- Job: closes the top of a survey drone's nose; comes off to reach batteries and electronics.
- Datum: front joint, on the level seam with the lower hull. The rear joint is 520 mm aft.
- Outside: flush with its neighbours. Half width / height at 0, 140, 280, 425 and 520 mm aft: 49/46, 88/80, 116/100, 130/114, 130/121. Rounded crown; the sides lean in 12° from the seam.
- At each end it lies on a 10 mm lip, 1.1 mm below the outside surface.
- Each lip holds two M3 threaded inserts, one per side: 5 mm aft and 25 mm up; 515 mm aft and 35 mm up.
- A stiffening rail is bonded inside each long edge.
- Load: about 40 N of suction at 25 m/s.
- Strong sun, light rain, 40 °C.
- 60 a year; little money for tooling.

The hatch is a shallow, open shell that must be light and stand sunlight. I vacuum-form it from ASA over one raised tool, which is cheap enough for 60 a year. The sides already lean in 12°, so the shell lifts off without an undercut.

The wall is 1 mm, which fills the 1.1 mm step at the lips and brings the outside flush. Each end stops 1 mm short of its joint, so the hatch can't jam between its neighbours. The long edges are trimmed just clear of the seam.

Four M3 screws hold it, about 10 N each under suction. Their 3.4 mm holes are drilled in a jig, since they must meet the inserts on a curved surface. The lips are only 10 mm long, so the holes end up 3.9 mm from the edge, with about 2 mm of sheet outside them. That is the place to watch for cracks. The rails stiffen the long edges, so the shell needs no ribs of its own.

The part in build123d (millimetres):

```python
"""Hatch. x runs to the left, y aft and z up; the datum, the front joint on the seam (here the chine), is at y = -540, z = 280."""

import math
from functools import cache
from itertools import accumulate
from build123d import *

TRIM = 0.08
CLEAR = {2.5: 2.9, 3: 3.4, 4: 4.5, 5: 5.5, 6: 6.6}  # metric thread size: its clearance hole
Z = Vector(0, 0, 1)
CUT = Mode.SUBTRACT
CHINE_Z, BELLY_Z = 280, 55
NOSE_Y = -630
CONE_Y = -540
HATCH_END = -20
POD_END = 560
POD_WALL = 1
LIP = 10
SHELL_GAP = 1
POD_LEAN = {1: 12, -1: 5}  # the sides lean in from the chine, above and below
POD = [  # y, half width at the chine, top, bottom, fullness above, fullness below
    (NOSE_Y, 9, 289, 271, 2, 2),
    (-590, 30, 309, 265, 2, 2),
    (CONE_Y, 49, 326, 253, 2, 2),
    (-470, 70, 345, 233, 2.1, 2.2),
    (-400, 88, 360, 216, 2.2, 2.8),
    (-320, 105, 372, 213, 2.3, 3),
    (-260, 116, 380, 132, 2.3, 3.2),
    (-200, 123, 387, 95, 2.4, 4.5),
    (-115, 130, 394, BELLY_Z + 2, 2.5, 8),
    (0, 130, 402, BELLY_Z, 2.6, 8),
    (140, 130, 406, BELLY_Z, 2.6, 8),
    (290, 128, 392, BELLY_Z + 1, 2.6, 8),
    (390, 123, 378, 66, 2.6, 7.5),
    (480, 114, 367, 108, 2.6, 5),
    (POD_END + 20, 100, 355, 160, 2.5, 4)]
HATCH_SCREWS = [(CONE_Y + LIP / 2, 305), (HATCH_END - LIP / 2, 315)]  # y, z, on each side


def sin(degrees):
    return math.sin(math.radians(degrees))


def cos(degrees):
    return math.cos(math.radians(degrees))


def at(origin, z=Z, x=None):
    """The place whose own z and x point these ways."""
    return Plane(origin, x_dir=x, z_dir=z).location


def across(place, flip="y"):
    """The same place on the other side of the aircraft, for a piece that is its own mirror image along that axis."""
    plane = Plane(place)
    origin, x, z = (Vector(-v.X, v.Y, v.Z) for v in (plane.origin, plane.x_dir, plane.z_dir))
    return at(origin, -z if flip == "z" else z, -x if flip == "x" else x)


def both(places, flip="y"):
    return [*places, *(across(p, flip) for p in places)]


def stations(start, end, step):
    count = max(round(abs(end - start) / step), 2)
    return [start + (end - start) * k / count for k in range(count + 1)]


def between(rows, station):
    """The row at any station, on curves that pass through the given rows and never overshoot them."""
    steps = [b[0] - a[0] for a, b in zip(rows, rows[1:])]
    rates = [[(v - u) / h for u, v in zip(a, b)] for a, b, h in zip(rows, rows[1:], steps)]
    slopes = [rates[0], *([2 * p * q / (p + q) if p * q > 0 else 0 for p, q in zip(a, b)] for a, b in zip(rates, rates[1:])), rates[-1]]
    k = min(max(sum(r[0] <= station for r in rows) - 1, 0), len(steps) - 1)
    t, h = (station - rows[k][0]) / steps[k], steps[k]
    return [(1 + 2 * t) * (1 - t) ** 2 * a + t * (1 - t) ** 2 * h * p + t * t * (3 - 2 * t) * b + t * t * (t - 1) * h * q
            for a, b, p, q in zip(rows[k], rows[k + 1], slopes[k], slopes[k + 1])]


def arch(half, high, power, lean=0.0, count=12):
    """Evenly spaced points over a superelliptic arch, from (half, 0) to (-half, 0); its sides lean in."""
    rays = [(cos(t), sin(t), (abs(cos(t)) ** power + sin(t) ** power) ** (1 / power)) for t in stations(0, 90, 0.5)]
    fine = [((half - lean * b / size) * a / size, high * b / size) for a, b, size in rays]
    run = [0, *accumulate(math.dist(a, b) for a, b in zip(fine, fine[1:]))]
    points = []
    for s in stations(0, run[-1], run[-1] / count)[:-1]:
        i = sum(r <= s for r in run) - 1
        points.append(tuple(u + (v - u) * (s - run[i]) / (run[i + 1] - run[i]) for u, v in zip(fine[i], fine[i + 1])))
    return [*points, (0, high), *((-a, b) for a, b in points[::-1])]


def curve(points, periodic=False):
    return Edge.make_spline([Vector(p) for p in points], periodic=periodic, parameters=list(range(len(points) + periodic)))


def closed(*edges):
    """The face inside a chain of edges, with straight lines across its gaps."""
    gaps = [(a @ 1, b @ 0) for a, b in zip(edges, edges[1:] + edges[:1])]
    return Face(Wire([*edges, *(Edge.make_line(p, q) for p, q in gaps if (p - q).length > 1e-5)]))


def skinned(faces, ruled=False):
    return Solid.make_loft([f.outer_wire() for f in faces], ruled)


def block(x0, x1, y0, y1, z0, z1):
    return Solid.make_box(abs(x1 - x0), abs(y1 - y0), abs(z1 - z0), Plane((min(x0, x1), min(y0, y1), min(z0, z1))))


def pod_side(y, z):
    """The pod's half width at a station and height."""
    _, half, top, bottom, above, below = between(POD, y)
    high, power, lean = (top - CHINE_Z, above, POD_LEAN[1]) if z > CHINE_Z else (CHINE_Z - bottom, below, POD_LEAN[-1])
    rise = abs(z - CHINE_Z)
    return (half - rise * sin(lean)) * (1 - (rise / high) ** power) ** (1 / power)


def pod_spot(y, z):
    """The place on the pod's left side, with z pointing out of the skin."""
    out = Vector(1, pod_side(y - 0.5, z) - pod_side(y + 0.5, z), pod_side(y, z - 0.5) - pod_side(y, z + 0.5))
    return at((pod_side(y, z), y, z), out)


@cache
def pod_outline(y, side):
    _, half, top, bottom, above, below = between(POD, y)
    high = top - CHINE_Z if side > 0 else CHINE_Z - bottom
    return [Vector(a, y, CHINE_Z + side * b) for a, b in arch(half, high, above if side > 0 else below, high * sin(POD_LEAN[side]))]


def pod_points(y, side, inset=0.0):
    """The pod's section above (1) or below (-1) the chine, taken in square to the skin, and run on past the chine."""
    here, ahead, behind = (pod_outline(y + step, side) for step in (0, -4, 4))
    past = Vector(sin(POD_LEAN[side]), 0, -side) * (here[1] - here[0]).length
    ring = [here[0] + past, *here, here[-1] + Vector(-past.X, 0, past.Z)]
    points = []
    for k, p in enumerate(here):
        along = (ring[k + 2] - ring[k]).normalized()
        out = Vector(along.Z, 0, -along.X) * side
        points.append(p - out * inset * math.hypot(1, (behind[k] - ahead[k]).dot(out) / 8))
    return [points[0] + past, *points, points[-1] + Vector(-past.X, 0, past.Z)]


@cache
def pod_body(side, inset, y0, y1):
    """The upper or lower side of the pod; it runs past the chine and past both stations."""
    return skinned([closed(curve(pod_points(y, side, inset))) for y in stations(y0 - 20, y1 + 20, 20)])


@cache
def pod_half(side, y0, y1, inset=0.0, short=0.0):
    """The same, cut off square at the chine and at both stations, or so far short of them."""
    return (pod_body(side, inset, y0, y1) & block(-200, 200, y0 + short, y1 - short, CHINE_Z + side * short, CHINE_Z + side * 300)).solid()


HATCH_SPOTS = both([pod_spot(y, z) for y, z in HATCH_SCREWS])

with BuildPart() as hatch:
    add(pod_half(1, CONE_Y + SHELL_GAP, HATCH_END - SHELL_GAP, short=TRIM))
    add(pod_body(1, POD_WALL, CONE_Y, HATCH_END), mode=CUT)
    with Locations(*HATCH_SPOTS):
        Cylinder(CLEAR[3] / 2, 8, mode=CUT)

result = hatch.part
```
